- Closes the rear service window of a robot arm's elbow housing and carries the outlet of an air line.
- Datum: centre of the window, seen from outside. The window is 124 mm wide and 88 high.
- The machined land round it reaches 80 mm to each side, 55 up and 48 down.
- Tapped M4 holes in the land: 68 mm to each side, 34 above and below the centre.
- Between lid and land lies a foam gasket, 3 mm thick, held to 2 mm by spacers at the screws.
- The air line's bulkhead union has a 14 mm threaded body and a 17 mm hexagon. It sits 10 mm to the left of the centre and 24 below it. Pushing a hose in takes about 50 N.
- Dust and splashes, IP54. Fitters remove the lid for service.
- 600 a year.

This is a flat cover with five holes, so it is laser cut from 2.28 mm mild steel, tumbled and painted. No bend is needed: the gasket seals on a plane, and the screws sit on spacers that stop the foam from being crushed.

The outline is 148 × 95 mm with 5 mm corners. That covers the window by 12 mm at the sides, where the screws stand in the middle of that strip. Above and below it overlaps by only 3.5 mm. Below, the land ends 48 mm under the centre and the lid already reaches 47.5. Above, the land reaches 55, so lid and gasket can be made 5 mm higher there if the splash test asks for it.

The four screw holes are 4.5 mm, the medium clearance for M4. The union's hole is 14.5 mm, a quarter of a millimetre round its body; the hexagon outside and a nut inside clamp the sheet, and flange sealant under the hexagon keeps splashes out of that gap. Steel of this thickness takes the 50 N of a hose being pushed in without lifting the gasket. Splash tightness along the narrow upper and lower edges has to be tested.

The part in FreeCAD (millimetres):

```python
"""Elbow lid. The origin is the centre of the window, on the lid's inner face; seen from outside, x points left and y down."""

import FreeCAD as App
import Part
from FreeCAD import Vector

CLEARANCE = {3: 3.4, 4: 4.5, 5: 5.5, 6: 6.6, 8: 9, 10: 11, 12: 13.5}  # ISO 273, medium


def corners(a, b):
    return [(i * a / 2, j * b / 2) for i, j in ((1, 1), (-1, 1), (-1, -1), (1, -1))]


SHEET = 2.28
LID_CORNER = 5
UNION_D = 14
ELBOW_LID_SIZE = (148, 95)
ELBOW_UNION_AT = (10, 24)
ELBOW_LID_SCREWS = corners(136, 68)
ELBOW_LID_SCREW_SIZE = 4


def slab(size, thickness, corner):
    """A rounded rectangle about the origin, extruded from z = 0."""
    length, width = size
    box = Part.makeBox(length, width, thickness, Vector(-length / 2, -width / 2, 0))
    upright = [e for e in box.Edges if e.BoundBox.ZLength > thickness / 2]
    return box.makeFillet(corner, upright)


def hole(x, y, d):
    return Part.makeCylinder(d / 2, SHEET + 2, Vector(x, y, -1))


holes = [hole(*ELBOW_UNION_AT, UNION_D + 0.5)]
holes += [hole(x, y, CLEARANCE[ELBOW_LID_SCREW_SIZE]) for x, y in ELBOW_LID_SCREWS]

result = slab(ELBOW_LID_SIZE, SHEET, LID_CORNER).cut(holes)
Part.show(result)
```
